- A wear pad between wooden pallets and a painted steel guide, eight to a palletizing cell, 1600 a year.
- Pallets slide along it lengthwise from either end, and their square corners must not catch.
- Mounts on flat 4 mm steel with two M6 threads, 30 mm apart on a level line. At the tightest place this line is 42 mm above the floor, and the steel runs from 3 to 80 mm above the floor and is 92 mm long.
- The pallet must stand 10 mm off the steel.
- Two of the eight are end stops, and each takes 2000 N square to its face.
- Nothing metallic may touch the pallet.

Acetal slides well on wood and mills cleanly from plate, with no mould to pay for. The block is 80 x 72 x 10 mm, which fits the shortest piece of guide and gives the 10 mm stand-off.

Both ends ramp at 28° down to a 0.2 mm toe, so a pallet corner rides up from either side and the pad can't be fitted the wrong way round. That leaves a flat about 43 mm long. The long edges have 7 mm chamfers, which makes the flat 58 wide. Under 2000 N it sees about 2000 / 2200 = 0.9 MPa, net of the screw holes.

Two countersinks, 30 apart, set the M6 heads 0.5 mm below the face, so the wood meets no steel until the face has worn that far. Change a pad once 0.3 mm has worn off. The corners are rounded to 12 mm.

CAD program (build123d, mm):

```python
"""Pallet pad, drawn on its back. The origin is on the steel, midway between the screws; x runs along their level line, y is upright on the guide and z points off the steel."""

from functools import cache
from math import acos, radians, sin, tan
from build123d import *

PITCH = {3: 0.5, 4: 0.7, 5: 0.8, 6: 1, 8: 1.25, 10: 1.5, 12: 1.75}
CLEAR = {3: 3.4, 4: 4.5, 5: 5.5, 6: 6.6, 8: 9, 10: 11, 12: 13.5}
SUNK = {d: round(2.24 * d, 2) for d in PITCH}  # ISO 10642
PAD_L = 80
PAD_H = 72
PAD_T = 10
PAD_SCREWS = 30
PAD_RAMP, PAD_TOE = 28, 0.2  # a pallet's square corner rides up the pads' ends


def outline(*points):
    """A face from corners (x, y) or (x, y, radius)."""
    corners, runs = [Vector(p[0], p[1]) for p in points], []
    for k, (p, here) in enumerate(zip(points, corners)):
        if len(p) < 3 or not p[2]:
            runs.append((here, None, here))
            continue
        back, on = (corners[k - 1] - here).normalized(), (corners[(k + 1) % len(points)] - here).normalized()
        half = acos(back.dot(on)) / 2
        crown = here + (back + on).normalized() * p[2] * (1 / sin(half) - 1)
        runs.append((here + back * p[2] / tan(half), crown, here + on * p[2] / tan(half)))
    edges = []
    for (start, crown, end), (following, _, _) in zip(runs, runs[1:] + runs[:1]):
        if crown is not None:
            edges.append(Edge.make_three_point_arc(start, crown, end))
        if (following - end).length > 1e-6:
            edges.append(Edge.make_line(end, following))
    face = Face(Wire(edges))
    return face if face.normal_at().Z > 0 else -face


def rect(x0, x1, y0, y1, r=0):
    return outline((x0, y0, r), (x1, y0, r), (x1, y1, r), (x0, y1, r))


ALONG = {"x": Plane.YZ, "y": Plane.XZ, "z": Plane.XY}


def pad(axis, start, end, *faces, mode=Mode.ADD):
    """Extrudes sketches along an axis. They are drawn in (y, z) for x, in (x, z) for y and in (x, y) for z."""
    way = Vector(*[float(axis == a) for a in "xyz"])
    extrude([Pos(way * start) * (ALONG[axis] * face) for face in faces], end - start, dir=way, mode=mode)


def pocket(axis, start, end, *faces):
    pad(axis, start, end, *faces, mode=Mode.SUBTRACT)


def holes(frames, d, depth, sink=0, bore=None, pilot=None):
    """Holes down the z of each frame. sink: the countersink's diameter; bore: a counterbore and pilot: a tap drill, each as (diameter, depth)."""
    mouth = [(sink + 2, 1), (d, (d - sink) / 2)] if sink else [(bore[0], 0), (bore[0], -bore[1]), (d, -bore[1])] if bore else [(d, 0)]
    end = [(pilot[0], -depth), (pilot[0], -pilot[1]), (0, -pilot[1] - 0.3 * pilot[0])] if pilot else [(0, -depth)]
    section = outline(*[(across / 2, z) for across, z in [(0, mouth[0][1]), *mouth, (d, -depth), *end]])
    drill = Solid.revolve(Plane.XZ * section, 360, Axis.Z)
    add([frame * drill for frame in frames], mode=Mode.SUBTRACT)


PAD_HOLES = [Pos(way * PAD_SCREWS / 2, 0) for way in (-1, 1)]


@cache
def make_pad():
    top = PAD_L / 2 - (PAD_T - PAD_TOE) / tan(radians(PAD_RAMP))
    with BuildPart() as block:
        pad("z", 0, PAD_T, rect(-PAD_L / 2, PAD_L / 2, -PAD_H / 2, PAD_H / 2, 12))
        chamfer(block.faces().sort_by(Axis.Z)[-1].edges(), 7)
        pocket("y", -PAD_H / 2, PAD_H / 2, *[outline((way * top, PAD_T), (way * PAD_L / 2, PAD_TOE), (way * PAD_L / 2, PAD_T)) for way in (-1, 1)])
        holes([at * Pos(0, 0, PAD_T - 0.5) for at in PAD_HOLES], CLEAR[6], PAD_T, sink=SUNK[6])
    return block.part


result = make_pad()
```
